- A bracket is clamped to a slotted aluminium plate. This part sits inside the slot and takes the pull.
- Datum: the plate's outer face.
- Slot: mouth 8.2 mm wide through a 2.1 mm lip. Behind that it is 16.6 mm wide down to 4.6 mm, then narrows to 8 mm at its floor, 9 mm deep.
- Bracket: lies on the outer face and brings two M5 screws 56 mm apart, whose tips reach 7 mm into the slot.
- Load: 670 N shared by both screws, on top of their preload.
- With the screws slack, bracket and part slide along the slot together by hand, without jamming.
- Required: 100 a year.

Two loose nuts would do the clamping, but they would turn and wander whenever the bracket is moved. One bar keeps both threads at their 56 mm spacing.

I mill it from flat free-cutting steel in two set-ups, then tumble and blacken it. It is 68 mm long, 13 mm wide and 4 mm thick under the lips. The width comes from the slot: at the bar's underside, 6.1 mm deep, the tapering walls leave only about 13.7 mm.

A rib 7.8 mm wide rises into the 8.2 mm mouth and keeps the bar straight as it slides. It is 1.7 mm high and so ends 0.4 mm below the outer face. The bracket therefore clamps on the aluminium and never on the bar. With the rib, each M5 thread is 5.7 mm long, more than its own diameter.

The part in CadQuery (millimetres):

```python
"""Slot bar. Its shoulders, on z = 0, bear under the slot's lips."""

import cadquery as cq

WALL_HOLES = 56
BAR_L, BAR_W, BAR_T, BAR_NECK, BAR_RIB = 68, 13, 4, 7.8, 1.7  # slides in the side plate's slot

bar = cq.Workplane("XY").box(BAR_L, BAR_W, BAR_T, centered=(True, True, False)).translate((0, 0, -BAR_T))
bar = bar.union(cq.Workplane("XY").box(BAR_L, BAR_NECK, BAR_RIB, centered=(True, True, False)))
holes = (
    cq.Workplane("XY", origin=(0, 0, -BAR_T))
    .pushPoints([(-WALL_HOLES / 2, 0), (WALL_HOLES / 2, 0)])
    .circle(5 / 2)
    .extrude(BAR_T + BAR_RIB)
)

result = bar.cut(holes)
```
